The last gear of a toy robot's foot drive must also be the outer half of a slip clutch. Please design it; two per robot make 200,000 a year.

It is driven by an acetal pinion of 10 teeth, module 0.5, 20 degrees, profile shift +0.3, at a centre distance of 10.5 mm. The ratio is 3.2 to 1, at 115 rpm on the output.

It runs loose on the clutch hub's 3.8 mm barrel. The hub's spring arms are 2.8 mm high and 5.45 mm in outer radius. Four noses on them, at 72 and 108 degrees to either side, reach a radius of 5.9 mm, are 2 mm wide at their foot and have sloping flanks. They must hold up to about 70 mN m, then ride out by 0.3 mm, alike both ways.

Along the axle there is 4.6 mm between the neighbouring gear, on the arms' side, and the lid, which takes the axle's outward thrust. All of it runs in silicone grease.

The ratio gives 32 teeth. A profile shift of -0.3 matches the pinion's and keeps the centre distance at 10.5 mm.

The clutch caps the load at 70 mN m, or 8.4 N at the tooth tips. I use 4 mm of the 4.6 mm room as face width, and the 0.8 mm thick roots then see about 6 x 8.4 x 1.05/(4 x 0.8²) = 21 MPa. Acetal carries that and runs well in grease, and moulding makes teeth and notches in one shot.

One side is hollowed 2.8 mm deep to a radius of 5.6 mm for the hub's arms. Ten notches, 36 degrees apart, match all four noses at once, and their flanks slope alike for both directions. Between notches and tooth roots 1.3 mm of rim remains.

The other side is a 1.2 mm web with a 3.9 mm bore, which turns on the barrel and bears on the lid.

CAD program (CadQuery, mm):

```python
"""Output gear. It runs loose on the clutch hub, whose noses lie in the notches of its hollow side."""

import math
import cadquery as cq


def turned(a, b, degrees):
    c, s = math.cos(math.radians(degrees)), math.sin(math.radians(degrees))
    return a * c - b * s, a * s + b * c


MODULE = 0.5
GEAR_TEETH = 32
SHIFT = 0.3
BACKLASH = 0.08
PRESSURE = math.radians(20)
OUTPUT_FACE = 4
ROOT_R = 0.15
CLUTCH_T = 2.8
CLUTCH_BARREL_D = 3.8
CLUTCH_ROOM_R, CLUTCH_NOTCHES, CLUTCH_NOSE = 5.6, 10, [(5.3, -1), (5.9, -0.1), (5.9, 0.1), (5.3, 1)]


def gear_outline(teeth, shift, phase=0.0):
    """An involute gear's outline, 20 degrees, with rounded roots; the pinions' tips are topped."""
    pitch = MODULE * teeth / 2
    base, root, tip = pitch * math.cos(PRESSURE), pitch + MODULE * (shift - 1.25), pitch + MODULE * min(1 + shift, 1.1)
    flank = [(r, math.degrees(tooth_angle(teeth, shift, r))) for r in (base + (tip - base) * k for k in (0, 0.45, 1))]
    corner = [(root + ROOT_R * (1 - math.sin(t)), flank[0][1] + math.degrees(ROOT_R * (1 - math.cos(t)) / root)) for t in (0, math.pi / 4, math.pi / 2)]
    outline = cq.Workplane("XY")
    for k in range(teeth):
        middle = phase + 360 * k / teeth
        side, foot = ([turned(r, 0, middle - a) for r, a in points] for points in (flank, corner))
        outline = outline.lineTo(*foot[2]) if k else outline.moveTo(*foot[2])
        outline = outline.threePointArc(foot[1], foot[0]).lineTo(*side[0]).threePointArc(side[1], side[2])
        side, foot = ([turned(r, 0, middle + a) for r, a in points] for points in (flank, corner))
        outline = outline.lineTo(*side[2]).threePointArc(side[1], side[0]).lineTo(*foot[0]).threePointArc(foot[1], foot[2])
    return outline.close()


def tooth_angle(teeth, shift, r):
    """Half a tooth's thickness at radius r, in radians."""
    here = math.acos(min(MODULE * teeth / 2 * math.cos(PRESSURE) / r, 1))
    return (math.pi / 2 + 2 * shift * math.tan(PRESSURE) - BACKLASH / 2 / MODULE) / teeth + math.tan(PRESSURE) - PRESSURE - math.tan(here) + here


room = cq.Workplane("XY").circle(CLUTCH_ROOM_R).extrude(CLUTCH_T)
notch = cq.Workplane("XY").polyline(CLUTCH_NOSE).close().offset2D(0.02, "intersection").extrude(CLUTCH_T)
for k in range(CLUTCH_NOTCHES):
    room = room.union(notch.rotate((0, 0, 0), (0, 0, 1), 360 * k / CLUTCH_NOTCHES))

barrel = cq.Workplane("XY").circle((CLUTCH_BARREL_D + 0.1) / 2).extrude(OUTPUT_FACE)

gear = gear_outline(GEAR_TEETH, -SHIFT, 180 / GEAR_TEETH).extrude(OUTPUT_FACE).cut(room).cut(barrel)

result = gear
```
